The hull of a spray drone is split level into a lower tray and an upper shell, and this part keeps spray out of one half of that joint, to IP55; 200 are needed a year. Measured from the hull's middle, the joint's outer edge runs along y = ±70 mm from x = 14 to 148, slants to (193, ±34) and crosses the end at x = 193, with corners rounded to 5 mm; at x = 14 other seals take over. The tray's rim is 1.6 mm wide and flush with that edge, the shell's face above it is 4 mm wide, the gap between them is 3 mm, and the shell must lift off for service with the seal still on it.

The rim below is thin plastic, so the seal has to close under little force. Soft closed-cell EPDM foam does that; solid rubber would push much harder on a 1.6 mm wall.

The foam is 4 mm thick and fills a 3 mm gap, so it is squeezed by a quarter. The band is 3 mm wide and starts 0.1 mm inside the hull's edge. It covers the rest of the rim with about 1.5 mm to spare inboard, and still lies on the shell's 4 mm face.

It is laser-cut in one piece from self-adhesive sheet, as an open U that ends square at x = 14. One piece means no butt joints at the four corners, where a strip would have to bend sharply and could leak. The adhesive side goes on the shell, so the seal comes away with it. A laser needs no tool, which suits 200 a year.

CAD program (OpenSCAD, mm):

```openscad
// Belly gasket.

$fn = 96;

HULL_END = 193;
HULL_CORNER = 148;
HULL_HALF = 70;
END_HALF = 34;
HULL_R = 5;
GASKET_T = 4;
GASKET_W = 3;
SPAR_NOTCH = 14;

// The hull's plan at the seam, drawn in by inset.
module hull_outline(inset) {
    half = [
        [HULL_CORNER, -HULL_HALF],
        [HULL_END, -END_HALF],
        [HULL_END, END_HALF],
        [HULL_CORNER, HULL_HALF]
    ];
    r = max(HULL_R - inset, 1);
    offset(r = r)
        offset(delta = -inset - r)
            polygon(concat(half, [for (p = half) -p]));
}

module band() {
    intersection() {
        difference() {
            hull_outline(0.1);
            hull_outline(0.1 + GASKET_W);
        }
        translate([SPAR_NOTCH, -HULL_HALF])
            square([HULL_END, 2 * HULL_HALF]);
    }
}

linear_extrude(GASKET_T)
    band();
```
